Three small boards sit behind a toy robot's face, and one part carries them. Datum: floor, body centre; face −y.
- Backs of all boards at y −33.4; 1.7 × 6 screws from the front.
- Ranger 45 × 20, centre z 65: holes x ±20.5, z ±8.2 from centre. Display 32 × 22, centre z 38.5: holes (±13, z 44.5). Microphone board 34 wide: holes (±13.8, z 78.8).
- Plugs enter from behind: ranger x 0, z 58.5; display x −9, z 33; microphone board x −4.5 and 7.5, z 85.7.
- Roof bosses, 4.5 across, for 2.2 × 8 screws: (±21, −24), ending at z 84.
- Side frames' front edges: y −28.4, x ±36.3 to 37.9 at z 52, free from z 42 to 81.
- The ranger's cans are the robot's eyes. A thumb pushes one, x −13, back with 50 N.
- It comes up from below, 7.5 too far back, then moves forward.
- 20,000 a year.

The push on an eye decides the shape. Screwed to the roof alone, the part would swing back; so two wings reach out to x ±38.5, 0.2 in front of the side frames. They take 50 × 18 / 30.8 = 29 N, and the roof lugs the other 21.

Posts, ribs and lugs in one piece mean an ABS injection moulding. The plate is 1.8 thick and 51 wide. Posts 3 high keep solder joints off it and take the boards' screws. Two ribs, 5 deep, stiffen its back upright; a rib up to 7.5 high in front runs across to the wings, between ranger and display, and tapers toward their ends.

Windows let the two lower plugs through, and the top edge is cut away for the microphone board's. One more window saves plastic.

The lugs reach back 8.5 under the roof's bosses. The plate's top is 0.6 lower than they are, with a ramp between, so the part slides forward under the bosses and rides up on to them.

CAD program (CadQuery, mm):

```python
"""Face bracket."""

import math
import cadquery as cq

BODY = 86
FINE_DRAFT = 0.5  # bosses and ribs
WALL = 2
RIB = 1.2
RIB_ROOT = 0.6
FINE_LEAN = math.tan(math.radians(FINE_DRAFT))
LEAD_IN = 0.3
EYE_Z = 65
EYE_LONG = 12
EYE_FRONT = -47
MIC_Z = 79.5
DISPLAY_Z = 38.5
SMALL_SCREW = (1.7, 6, 1.4, 2, 3.8)
SCREW = (2.2, 8, 1.8, 2.4, 4.5)
PCB = 1.6
MODULE_BACK = EYE_FRONT + EYE_LONG + PCB  # y of the backs of the three boards
BRACKET_THICK, BRACKET_STAND, BRACKET_HALF, BRACKET_Z = 1.8, 3, 25.5, (29, 84)
BRACKET_BACK = MODULE_BACK + BRACKET_STAND + BRACKET_THICK
BRACKET_SCREW_X, BRACKET_SCREW_Y, BRACKET_LUG = 21, -24, (7, 2, 8.5)
BRACKET_RAMP = (1.5, 0.6)  # the plate passes this far under the roof's bosses, and the lugs ride on to them
BRACKET_RIB_X, BRACKET_RIB_HIGH, WING_Z, WING_HALF, WING_HIGH, WING_RIB = 24.1, 5, 52.2, 38.5, 12, (1.6, 7.5)
RANGER_HOLES = [(x, z) for x in (-20.5, 20.5) for z in (-8.2, 8.2)]
DISPLAY_HOLES = [(x, 6) for x in (-13, 13)]
MIC_BOARD = (34, 13.6)
MIC_HOLES = [(x, -0.7) for x in (-13.8, 13.8)]
DISPLAY_SOCKET_AT, RANGER_SOCKET_AT = (-9, -5.5, 0), (0, -6.5, 0)
MODULE_SCREWS = [(x, z0 + z) for z0, holes in ((EYE_Z, RANGER_HOLES), (DISPLAY_Z, DISPLAY_HOLES), (MIC_Z, MIC_HOLES)) for x, z in holes]
SIDES = (-1, 1)  # the robot's right, its left


def posts(places, d, root, tip):
    """Drafted round posts, d across at the tip."""
    high = tip - root
    post = cq.Solid.makeCone(d / 2 + high * FINE_LEAN, d / 2, high)
    return cq.Workplane("XY", origin=(0, 0, root)).pushPoints(places).eachpoint(lambda loc: post.moved(loc))


def bores(places, d, mouth, end):
    """Upright, drafted holes with a lead-in, d across at the mouth."""
    deep = mouth - end
    down = cq.Vector(0, 0, -1)
    hole = cq.Solid.makeCone(d / 2, d / 2 - deep * FINE_LEAN, deep, cq.Vector(), down)
    lead_in = cq.Solid.makeCone(d / 2 + LEAD_IN, d / 2 - 0.1, LEAD_IN + 0.1, cq.Vector(), down)
    bore = hole.fuse(lead_in)
    return cq.Workplane("XY", origin=(0, 0, mouth)).pushPoints(places).eachpoint(lambda loc: bore.moved(loc))


def block(x, y, wide, deep, root, tip):
    """A drafted rib, wide by deep at its tip."""
    high = abs(tip - root)
    more = 2 * high * FINE_LEAN
    foot = cq.Plane(origin=(x, y, root), xDir=(1, 0, 0), normal=(0, 0, tip - root))
    return cq.Workplane(foot).rect(wide + more, deep + more).extrude(high, taper=FINE_DRAFT)


def rooted(rib, root, way):
    """A rib that rises (1) or hangs (-1) from a level wall at root, with a fillet round its foot."""
    wall = cq.Workplane("XY", origin=(0, 0, root - way * WALL / 2)).box(4 * BODY, 4 * BODY, WALL)
    foot = cq.selectors.BoxSelector((-1.5 * BODY, -1.5 * BODY, root - 0.01), (1.5 * BODY, 1.5 * BODY, root + 0.01))
    return wall.union(rib).edges(foot).fillet(RIB_ROOT).cut(wall)


def rounded(x, y, wide, high, r):
    """A piece of the plate's thickness with rounded corners."""
    return (
        cq.Workplane("XY", origin=(x, y, 0))
        .box(wide, high, BRACKET_THICK, centered=(True, True, False))
        .edges("|Z")
        .fillet(r)
    )


def make_face_bracket():
    """Drawn lying on its back: x across, y up the robot from the floor, z toward the face from the plate's back, which is at y -28.6 in the robot."""
    low, high = BRACKET_Z
    lug_y, (ramp_long, ramp_high) = high - BRACKET_LUG[1] / 2, BRACKET_RAMP
    wing_top, wing_tip = BRACKET_THICK + WING_RIB[1], WING_HALF - WING_RIB[1] / math.tan(math.radians(35))
    wing_rib = (
        cq.Workplane("XZ", origin=(0, WING_Z, 0))
        .polyline([(-WING_HALF, BRACKET_THICK), (WING_HALF, BRACKET_THICK), (wing_tip, wing_top), (-wing_tip, wing_top)])
        .close()
        .extrude(WING_HIGH / 2, both=True)
        .intersect(rooted(block(0, WING_Z, BODY, WING_RIB[0], BRACKET_THICK, wing_top), BRACKET_THICK, 1))
    )
    bracket = (
        cq.Workplane("XY", origin=(0, low, 0))
        .box(2 * BRACKET_HALF, high - ramp_high - low, BRACKET_THICK, centered=(True, False, False))
        .edges("|Z")
        .edges("<Y")
        .fillet(4)
    )
    bracket = bracket.cut(
        cq.Workplane("XY", origin=(0, MIC_Z + 2, 0)).box(MIC_BOARD[0] - 1, 10, BRACKET_THICK, centered=(True, False, False))
    )
    # Wings, which end 0.2 in front of the side frames' edges and lean on them when the eyes take a knock
    bracket = bracket.union(rounded(0, WING_Z, 2 * WING_HALF, WING_HIGH, 1))
    # Windows for the plugs, and one that saves plastic
    bracket = (
        bracket.cut(rounded(RANGER_SOCKET_AT[0], EYE_Z + RANGER_SOCKET_AT[1], 12.5, 8, 1.5))
        .cut(rounded(DISPLAY_SOCKET_AT[0], DISPLAY_Z + DISPLAY_SOCKET_AT[1] + 1, 12.5, 8, 1.5))
        .cut(rounded(0, EYE_Z + 5.5, 26, 9, 2))
    )
    bracket = bracket.union(posts(MODULE_SCREWS, SMALL_SCREW[4], BRACKET_THICK, BRACKET_THICK + BRACKET_STAND))
    bracket = bracket.cut(bores(MODULE_SCREWS, SMALL_SCREW[2], BRACKET_THICK + BRACKET_STAND, 0))
    # Stiffening ribs, and the lugs that are screwed to the roof
    for s in SIDES:
        rib = block(s * BRACKET_RIB_X, (low + 4 + lug_y) / 2, RIB, lug_y - low - 4, 0, -BRACKET_RIB_HIGH)
        lug = block(s * BRACKET_SCREW_X, lug_y, BRACKET_LUG[0], BRACKET_LUG[1] - 0.15, 0, -BRACKET_LUG[2])
        bracket = bracket.union(rooted(rib, 0, -1)).union(rooted(lug, 0, -1))
    screw_holes = (
        cq.Workplane("XZ", origin=(0, lug_y, BRACKET_BACK - BRACKET_SCREW_Y))
        .pushPoints([(s * BRACKET_SCREW_X, 0) for s in SIDES])
        .circle(SCREW[3] / 2)
        .extrude(BRACKET_LUG[1], both=True)
    )
    ramp = (
        cq.Workplane("YZ")
        .polyline([(high - ramp_high, 0), (high + 2 * ramp_high, -3 * ramp_long), (high + 2 * ramp_high, 0)])
        .close()
        .extrude(BRACKET_HALF, both=True)
    )
    return bracket.cut(screw_holes).cut(ramp).union(wing_rib)


result = make_face_bracket()
```
